- Closes the front of a tracked machine's chassis, holds up the deck's front edge, and takes two transport lashings.
- Datum: centreline and ground. The chassis sides end behind it, with outer faces at ±200 mm, from 330 to 492 mm up. The belly pan meets it at 330, ±208 wide.
- The deck's underside is at 492. Slideways on the deck stand at ±281, outside the chassis sides.
- The belts fill the space outside ±290, up to 350 high.
- A hydraulic cylinder lies lengthwise on the centreline at 442. It is 50 across, with a valve reaching 37 below its axis, and must go in from the front after welding.
- Lashing hooks up to 42 across, 9 kN each, pulling down and outward.
- Outdoors, in slurry. 40 a year.

The plate has to reach past the chassis sides to support the slideways, yet stay off the belts. I cut it from 9.53 mm S355 by laser and weld it in.

The upper band is 620 mm wide and so passes under both slideways. Below 440 the edges slope in to ±208, where the belly pan ends. At ±290 the sloping edge is 418 up, 68 above the belt.

A notch 80 wide, open at the top, lets the cylinder in. Its floor is 45 below the cylinder's axis, which clears the valve by 8. The deck closes the notch above.

The two lashing holes are 50 mm, at ±120. Each has 30 mm of plate below it, so a 9 kN pull downward shears 2 × 30 × 9.53 mm² at about 16 MPa.

The part in CadQuery (millimetres):

```python
"""Nose plate."""

import cadquery as cq

T8 = 7.94
T10 = 9.53
LUG_REACH = 50
CHASSIS_Y = 200
DECK_Z = 500
DECK_UNDER = DECK_Z - T8
DECK_Y = 360
NOSE_Z = 330
SLIDE_Z = DECK_UNDER - LUG_REACH


def mirrored(corners):
    """The corners of a half outline, and their images across the sketch's vertical axis."""
    return [*corners, *((-y, z) for y, z in reversed(corners))]


def cylinder_way():
    """The slide cylinder goes in through this notch."""
    bottom, top = SLIDE_Z - 45, DECK_Z + 20
    return (
        cq.Workplane("YZ")
        .center(0, (bottom + top) / 2)
        .rect(80, top - bottom)
        .extrude(-T10)
        .edges("|X")
        .fillet(12)
    )


plate = (
    cq.Workplane("YZ")
    .polyline(mirrored([(CHASSIS_Y + 8, NOSE_Z), (DECK_Y - 50, 440), (DECK_Y - 50, DECK_UNDER)]))
    .close()
    .pushPoints([(-120, 385), (120, 385)])  # tie-downs
    .circle(50 / 2)
    .extrude(-T10)
    .cut(cylinder_way())
)

result = plate
```
